Air at up to 8 bar drives this piston 6.2 mm up and down a polished 19 mm bore, and it moves a 7 mm rod that ends in an M4 thread. Measured from the gripper's base, the lower stop is at 12 mm, the chamber roof at 27.6 mm, and the rod's end at 18.9 mm in the lowest position; the bore is widened round an air port up to 12.9 mm. It must carry a 15.6 x 1.78 O-ring, a PTFE guide band 2.5 mm wide and 1.55 mm thick, a brittle ring magnet 18 x 12 x 1.5 for switches outside, and an M4 x 8 socket screw with a 1 mm sealing washer, fitted from below; 1,500 are made a year.

Stops and stroke fix the length: 27.6 − 12 − 6.2 = 9.4 mm. Every feature is round, so the piston is turned from aluminium 7075-T6 in two chuckings and anodised. It can go on the rod at any angle.

The body is 18.6 mm in diameter, so only the guide band and the O-ring touch the bore. The band sits low for a long guide base, yet its lower edge stays just above the widened bore at the bottom of the stroke. The O-ring runs above it in a 15.85 mm groove, squeezed about 12% for low drag.

The magnet lies round an 11.85 mm boss that stands 1.9 mm high. The boss meets the roof 0.4 mm before the magnet could.

A 2.5 mm deep seat centres the rod. Between it and the screw's counterbore is a 1.7 mm floor. The upward force of 227 N shears that floor at about 6 MPa round the 7 mm seat. The screw head ends 0.2 mm inside the piston.

The model, in build123d:

```python
"""Piston. z = 0 is its lower face, 12 mm above the gripper's base at the bottom of the stroke."""

from build123d import *

LEAD_IN = 0.3
BORE_D = 19
ROD_D = 7
BAND_T = 1.55
BAND_PLAY = 0.08  # before the coats
BAND_GROOVE_W = 2.6
PISTON_SEAL = (15.6, 1.78)
SEAL_GROOVE_W = 2.4
PISTON_GROOVE_D = 15.85
PISTON_PLAY = 0.4  # only its guide band touches the bore
PISTON_H = 7.5
PISTON_BOSS_H = 1.9
PISTON_SEAL_Z = 5.5
PISTON_BAND_Z = 2.2
ROD_SEAT_DEPTH = 2.5
SCREW_HOLE_D = 4.3
SCREW_CBORE_D = 7.5
SCREW_CBORE_DEPTH = 5.2
MAGNET_BORE = 12
MAGNET_PLAY = 0.15
BAND_GROOVE_D = BORE_D - BAND_PLAY - 2 * BAND_T
PISTON_BOSS_D = MAGNET_BORE - MAGNET_PLAY
PISTON_L = PISTON_H + PISTON_BOSS_H
ON_FLOOR = (Align.CENTER, Align.CENTER, Align.MIN)


def rim(part, d, z):
    """The circular edges of diameter d at height z."""
    return [e for e in part.edges().filter_by(GeomType.CIRCLE)
            if abs(e.radius - d / 2) < 1e-4 and (e.arc_center - Vector(0, 0, z)).length < 1e-4]


piston_d = BORE_D - PISTON_PLAY
with BuildPart() as piston:
    Cylinder(piston_d / 2, PISTON_H, align=ON_FLOOR)
    Cylinder(PISTON_BOSS_D / 2, PISTON_L, align=ON_FLOOR)
    chamfer(rim(piston, piston_d, 0) + rim(piston, piston_d, PISTON_H) + rim(piston, PISTON_BOSS_D, PISTON_L), LEAD_IN)

    # Grooves for the seal and the guide band
    with BuildSketch(Plane.XZ):
        with Locations((PISTON_GROOVE_D / 2, PISTON_SEAL_Z)):
            Rectangle(PISTON_SEAL[1], SEAL_GROOVE_W, align=(Align.MIN, Align.CENTER))
        with Locations((BAND_GROOVE_D / 2, PISTON_BAND_Z)):
            Rectangle(BAND_T, BAND_GROOVE_W, align=(Align.MIN, Align.CENTER))
    revolve(axis=Axis.Z, mode=Mode.SUBTRACT)

    # Seat for the rod's end
    with Locations((0, 0, PISTON_L)):
        CounterSinkHole(ROD_D / 2, ROD_D / 2 + LEAD_IN, ROD_SEAT_DEPTH, 90)

    # Screw hole, from below
    with Locations(Rot(180, 0, 0)):
        CounterBoreHole(SCREW_HOLE_D / 2, SCREW_CBORE_D / 2, SCREW_CBORE_DEPTH)
    chamfer(rim(piston, SCREW_CBORE_D, 0), LEAD_IN)

result = piston.part
```
